Twenty of these pieces a year lie like spokes, 15° apart, in a turning ring floor on a stage lift, and carry its boards. Each spans from an inner ring, whose outer face has a radius of 825 mm, to an outer ring, whose inner face has a radius of 1,970 mm. The floor rests on wheels through two flat running rings welded under the bars at radii of 958 and 1,900 mm, whose upper faces lie 50 mm below the tops of the bars; cross-pieces 50 mm deep butt against its sides at a radius of 1,450 mm, and a performer may land between the running rings with 1.6 kN.

The level of the running rings fixes the depth at 50 mm, so only width and wall are left to choose. I take a 30 × 50 × 2 hollow section in S235, on edge.

The free span between the running rings is 942 mm. A landing in its middle gives 1.6 kN × 0.942 / 4 = 377 N m. With a section modulus of about 3.9 cm³ that is 97 MPa, against a yield of 235, and the bar gives by about 1.4 mm.

The ends are sawn square. At the outer ring the corners touch first, so the length is taken to them: √(1,970² − 15²) − 825 = 1,145 mm. Over a width of 30 mm the rings curve by less than 0.2 mm, which the weld fills; cutting the ends to a curve would gain nothing.

CAD program (build123d, mm):

```python
"""Main deck bar, along x about its own middle, which lies at a radius of 1,397.5 mm in the floor; its top is at z = 25."""

from collections import namedtuple
from math import radians, sqrt, tan
from build123d import *

Section = namedtuple("Section", "kind w h wall")
Cut = namedtuple("Cut", "section length mitre bevel holes", defaults=(0, 0, ()))  # mitres lean toward each other, bevels are parallel
SIDES = (-1, 1)
PITCH = {3: 0.5, 4: 0.7, 5: 0.8, 6: 1, 8: 1.25, 10: 1.5, 12: 1.75, 16: 2, 24: 3}  # ISO 261
TAP_RUNOUT = 3  # pitches of pilot hole under a blind thread
DRILL_POINT = 118


def leg(radius, offset):
    """How far a line that passes the axis at offset runs until it meets the circle."""
    return sqrt(radius**2 - offset**2)


CORNER = 1  # inside corner radius
RHS_30_50 = Section("box", 30, 50, 2)
RIM_R = 2000
BAR = RHS_30_50
MAIN_IN = 795
MAIN_DECK_BAR = Cut(BAR, leg(RIM_R - BAR.w, BAR.w / 2) - MAIN_IN - BAR.w)


def profile(section):
    kind, w, h, wall = section
    with BuildSketch() as sketch:
        if kind == "box":
            RectangleRounded(w, h, CORNER + wall)
            RectangleRounded(w - 2 * wall, h - 2 * wall, CORNER, mode=Mode.SUBTRACT)
        elif kind == "tube":
            Circle(w / 2)
            Circle(w / 2 - wall, mode=Mode.SUBTRACT)
        elif kind == "round":
            Circle(w / 2)
        elif kind == "rect":
            Rectangle(w, h)
        elif kind == "angle":
            Polygon((0, 0), (w, 0), (w, wall), (wall, wall), (wall, h), (0, h), align=None)
        else:
            Rectangle(w, h, align=(Align.CENTER, Align.MIN))
            with Locations((0, wall)):
                Rectangle(w - 2 * wall, h, align=(Align.CENTER, Align.MIN), mode=Mode.SUBTRACT)
    return sketch.sketch


def bore(hole):
    """What drill and tap take out."""
    with BuildPart() as tool:
        with BuildSketch(Plane.XZ):
            outline = [(0, 0), (hole.d / 2, 0), (hole.d / 2, hole.depth), (0, hole.depth)]
            if hole.blind:
                core, floor = (hole.d - PITCH[hole.d]) / 2, hole.depth + TAP_RUNOUT * PITCH[hole.d]
                outline[3:] = [(core, hole.depth), (core, floor), (0, floor + core / tan(radians(DRILL_POINT / 2)))]
            Polygon(*outline, align=None)
        revolve(axis=Axis.Z)
    return Plane(hole.at, z_dir=hole.along) * tool.part


cut = MAIN_DECK_BAR

with BuildPart() as member:
    extrude(Plane.YZ * profile(cut.section), cut.length / 2 + cut.section.w + cut.section.h, both=True)
    for end in SIDES:
        inward = (-end, tan(radians(cut.mitre)), end * tan(radians(cut.bevel)))
        split(bisect_by=Plane((end * cut.length / 2, 0, 0), z_dir=inward))
    for hole in cut.holes:
        add(bore(hole), mode=Mode.SUBTRACT)

result = member.part
```
